Wherever a thick drive rope turns sharply in the robot's arms, it needs a wheel. The rope is 1.19 mm stainless, carries up to 446 N under drive and may turn right round, so the wheel sees 890 N; an arm pushed until its brake slips gives 1.2 kN or more for a moment. It runs on a drawn needle cup, 6 × 10 × 6 mm, rated at 1.22 kN static, over a hardened 6 mm pin. On the pin it sits between a 12 mm boss and an 8.5 mm head, 6.1 mm apart, and the rope has to run 3 mm from the boss. Some wheels lie in round pockets of 24 mm. The rope should bend over at least 15 of its own diameters, and must stay put while it is being strung by hand. Dry room, no lubrication beyond the cup's grease. We use 168 a year.

The load leaves the needle cup a margin of only 1.4 under drive, and none against the brake, so the rope must pull on the middle of its needles. I therefore centre the rim on the hub: 4 mm wide on a hub 6 mm long, which holds the cup over its full length.

The groove's root is 19 mm, 16 rope diameters, and the rim is 22 mm, which leaves 1 mm all round in the pocket. The rope lies 0.3 mm below the rim. The groove has a round floor of 0.65 mm radius, which fits the rope, and flanks flared by 20° each, so a run that arrives slightly off line is led in and not scraped.

It is turned from 303 stainless bar, which cuts cleanly in these numbers and won't rust against the stainless rope. The bore is 9.99 mm for a light press on the cup, with a lead-in at one end. The hub is 13 mm across, a wall of 1.5 mm.

The part in build123d (millimetres):

```python
"""Return sheave. For the sharp bends of a thick rope: up to 890 N, over the middle of needles that bear 1.2 kN."""

import math
from build123d import *

IDLER_W = 4
SHEAVE_D = 22
SHEAVE_ROOT = 19
GROOVE_R, FLARE = 0.65, 20  # radius of the groove's round floor, and each flank's angle
RETURN_NEEDLE = (6, 10, 6)
RETURN_HUB = 13
SLIP = 0.01
CUT = Mode.SUBTRACT
HUB_HALF = RETURN_NEEDLE[2] / 2


def sketch(plane, corners):
    """A closed outline; a third number rounds that corner."""
    with BuildSketch(plane) as drawn:
        Polygon(*[p[:2] for p in corners], align=None)
        for r in sorted({p[2] for p in corners if len(p) > 2}):
            fillet([drawn.vertices().sort_by_distance((*p[:2], 0))[0] for p in corners if p[2:] == (r,)], r)
    return drawn.sketch


def turn(profile, mode=Mode.ADD):
    """Revolves (diameter, z) corners about z."""
    revolve(sketch(Plane.XZ, [(d / 2, z) for d, z in profile]), Axis.Z, mode=mode)


def round_groove(root, z):
    """A thick rope's groove in a wheel: a round floor between flared flanks."""
    apex, high = root / 2 + GROOVE_R - GROOVE_R / math.sin(math.radians(FLARE)), 3
    half = high * math.tan(math.radians(FLARE))
    revolve(sketch(Plane.XZ, [(apex, z, GROOVE_R), (apex + high, z - half), (apex + high, z + half)]), Axis.Z, mode=CUT)


needle = RETURN_NEEDLE
hub = RETURN_HUB
d = SHEAVE_D
root = SHEAVE_ROOT
width = IDLER_W
grooves = (0,)
middle = HUB_HALF

(_, cup, length), low, high = needle, middle - width / 2, middle + width / 2
with BuildPart() as wheel:
    turn([(cup - SLIP, 0), *[(hub, 0), (hub, low)] * (low > 0), (d, low), (d, high), (hub, high), (hub, length), (cup + 0.6, length), (cup - SLIP, length - 0.3)])
    for off in grooves:
        round_groove(root, middle + off)

result = wheel.part
```
